- Clamps an underwater camera and a lamp side by side in a tilting cradle.
- Datum: the plane through the two instruments' axes.
- Both are anodised cylinders of 58 mm diameter, with parallel axes 71 mm apart. With their plugs they weigh about 1.1 kg.
- The cradle holds their other halves. It is an acetal block, 35 mm wide along the instruments and 142 mm long across them. It ends 1 mm short of the datum, 34 mm beyond the camera's axis and 37 beyond the lamp's.
- It has two M5 threads midway between the instruments, 18 mm apart along them.
- As it tilts, the cradle passes the tilt drive's housing at the camera's end and a bracket at the lamp's end, each 2 mm away. The cap passes them too.
- A technician must be able to change either instrument on deck with one key.
- Lifts double the weight; the anodising must not be marked.
- Sea water to 100 m; six a year.

One cap for both instruments means two screws instead of four or more. They sit in the 13 mm land between the bores, and since both cylinders have the same diameter, the cap presses on them evenly.

Acetal is hard enough to clamp with, takes up little water and does not mark anodising. At six a year I mill it from plate and drill it in a jig.

The cap starts 1 mm beyond the datum. With the cradle's own 1 mm that leaves a 2 mm gap, so the screws always grip the instruments before the two halves meet. It is 37 mm thick, which leaves 9 mm of plastic over each cylinder. Its width matches the cradle, but its length doesn't, because the bores and holes also fit with the cap turned end for end. A cap as long as the cradle, turned like that, stands 3 mm past it at the camera's end and runs 1 mm into the tilt drive's housing. So the cap's lamp end is 3 mm shorter than the cradle's: 34 mm beyond the lamp's axis, as at the camera, and 139 mm in all. It fits either way round, with 5 mm of plastic beyond each bore. The outer corners are rounded to 32 mm, so they follow the instruments and catch no ropes.

The holes are 5.5 mm for M5 screws, whose heads stay on the outside within reach of the key.

The part in FreeCAD (millimetres):

```python
"""Cradle cap. z runs along the axis of the cradle's tilt shaft, and the instruments lie along x.
The brief's datum is the plane y = 76; the cap lies beyond it, toward +y."""

import FreeCAD as App
import Part
from FreeCAD import Vector

CLEAR = {3: 3.4, 4: 4.5, 5: 5.5, 6: 6.6, 8: 9, 12: 13}
SADDLE_GAP = 1
CRADLE_T, CRADLE_FROM, CRADLE_REACH, CRADLE_CAP = 35, 37, 76, 38
CAMERA_D = 58
CAMERA_AT = 71
LAMP_AT = 142
CRADLE_SCREW_X = 9
X, Y = Vector(1, 0, 0), Vector(0, 1, 0)
SIDES = (-1, 1)

CRADLE_SCREW_AT = (CAMERA_AT + LAMP_AT) / 2
CAP_L = 2 * (CRADLE_SCREW_AT - CRADLE_FROM)  # the same to both sides of the screws, so that the cap fits either way round

cap = Part.makeBox(CRADLE_T, CRADLE_CAP - SADDLE_GAP, CAP_L,
                   Vector(-CRADLE_T / 2, CRADLE_REACH + SADDLE_GAP, CRADLE_FROM))
outer_edges = [e for e in cap.Edges
               if abs(e.CenterOfMass.x) < 0.01
               and abs(e.CenterOfMass.y - (CRADLE_REACH + CRADLE_CAP)) < 0.01]
cap = cap.makeFillet(CAMERA_D / 2 + 3, outer_edges)

cutters = [Part.makeCylinder(CAMERA_D / 2, CRADLE_T + 2, Vector(-CRADLE_T / 2 - 1, CRADLE_REACH, z), X)
           for z in (CAMERA_AT, LAMP_AT)]
cutters += [Part.makeCylinder(CLEAR[5] / 2, CRADLE_CAP + 1,
                              Vector(side * CRADLE_SCREW_X, CRADLE_REACH, CRADLE_SCREW_AT), Y)
            for side in SIDES]
cap = cap.cut(cutters)

result = cap
Part.show(result)
```
